The sloping floor of a pool cleaner's filter canister has three openings side by side, each 72 mm wide and 158 long, with 5 mm bars between them. They need one filter panel that stops grit of 0.15 mm and lets water through freely. The canister, a polypropylene moulding, is moulded round the panel's edges, and there are at least 5 mm of frame beyond the openings all round. If the filter clogs, the pump can put 5 kPa across it. Owners hose it off after every run. One per machine, 40,000 a year.

Woven polyester of 100 microns stops the 0.15 mm grit with some margin, and stands chlorine and hosing. One piece across all three openings is simpler to lay into the mould than three.

The panel is 234 x 166 mm and 0.12 mm thick. That is the openings' outline plus 4 mm on every side, which the polypropylene flows round and grips. If the clogged cloth bellies by 3 mm across a 72 mm opening, it pulls on its edge with 0.005 x 72² / (8 x 3) = 1.1 N per millimetre. The moulded lap has to be tested for that. The bars support the cloth in between.

A steel-rule die cuts it flat from the roll. The corners are rounded to 3 mm.

CAD program (FreeCAD, mm):

```python
"""Floor mesh."""

import FreeCAD as App
import Part
from FreeCAD import Vector

MESH_T = 0.12
MESH_LAP = 4
FLOOR_WINDOW = (8, 166, 113)


def panel_of(window):
    x = window[2] + MESH_LAP
    y0, y1 = window[0] - MESH_LAP, window[1] + MESH_LAP
    return Part.makeBox(2 * x, y1 - y0, MESH_T, Vector(-x, y0, 0))


cloth = panel_of(FLOOR_WINDOW)
upright = [e for e in cloth.Edges if abs(e.CenterOfMass.z - MESH_T / 2) < 1e-6]
cloth = cloth.makeFillet(3, upright)

result = cloth
Part.show(result)
```
